Two of these link a sliding guide rail to the actuators that set a track's width. 300 machines are built a year, so 600 arms.

The rail is a steel bar 24 mm wide whose ground feet slide on an anodised aluminium bed. The bed alone must decide its height, although bed and actuator may differ by 0.1 mm. The actuator's saddle, 52 mm long and 40 wide, has its top level with the rail's top. Its centre lies 164 mm behind the rail's middle. It has M4 threads on a pattern of 42 mm lengthwise by 28 across; two on a diagonal are enough. The rail has two M4 threads on its middle line, 24 mm apart along the rail. Push and pull reach 250 N when the actuator stalls. Keep the force from a height error under 20 N.

The arm must be stiff in the direction of travel and soft in height. A flat bar does both if its middle is thin. I mill it from 6061, 40 mm wide, 202 mm long and 10 mm thick at the ends, where the screws clamp.

Between the ends a web of 4 mm runs for 124 mm. Guided at both ends, its stiffness in height is 12 x 69,000 x 213 / 124³ = 93 N/mm, so an error of 0.1 mm loads the rail with 9 N. Left at 10 mm, the same length would press with about 145 N and lift the feet or jam them.

Lengthwise the web hardly notices the load: 250 N on 160 mm² is 1.6 MPa. The underside is one plane, since saddle and rail are level, and the pocket is cut from the top only.

The part in CadQuery (millimetres):

```python
"""Width arm."""

import cadquery as cq

CLEARANCE = {2: 2.4, 3: 3.4, 4: 4.5, 5: 5.5, 6: 6.6, 8: 9, 10: 11, 12: 13.5}

STAGE_W = 40
STAGE_HOME = 35
SADDLE_L = 52
SADDLE_HOLES = (42, 28)

LEAD_FRAME = (230, 70, 0.2)
WIDTH_ARM_WEB = 4
REAR_RAIL = (1160, 24, 8)
WIDTH_OUT = 65
WIDTH_STAGE_Y = 346


def make_width_arm():
    """Its thin web gives up and down, so that the bed alone sets the guide's height.

    y starts at the lead frame's front edge, 82 in front of the rail's middle; z starts at the bed, 8 under the rail's top.
    """
    saddle_y, top = WIDTH_STAGE_Y - STAGE_HOME - WIDTH_OUT, REAR_RAIL[2] + 10
    y0, y1 = LEAD_FRAME[1] + 2, saddle_y + SADDLE_L / 2 + 2
    web_y0, web_y1 = LEAD_FRAME[1] + REAR_RAIL[1], saddle_y - SADDLE_L / 2 - 2
    web_top = REAR_RAIL[2] + WIDTH_ARM_WEB

    arm = (
        cq.Workplane("XY", origin=(0, y0, REAR_RAIL[2]))
        .box(STAGE_W, y1 - y0, top - REAR_RAIL[2], centered=(True, False, False))
        .edges("|Z")
        .fillet(4)
    )
    pocket = cq.Workplane("XY", origin=(0, web_y0, web_top)).box(
        STAGE_W, web_y1 - web_y0, top - web_top, centered=(True, False, False)
    )

    rail_y = LEAD_FRAME[1] + REAR_RAIL[1] / 2
    along, across = SADDLE_HOLES
    screws = [
        (-12, rail_y),
        (12, rail_y),
        # Two of four screws, for a light load.
        (-across / 2, saddle_y + along / 2),
        (across / 2, saddle_y - along / 2),
    ]
    return (
        arm.cut(pocket)
        .copyWorkplane(cq.Workplane("XY", origin=(0, 0, top)))
        .pushPoints(screws)
        .hole(CLEARANCE[4])
    )


result = make_width_arm()
```
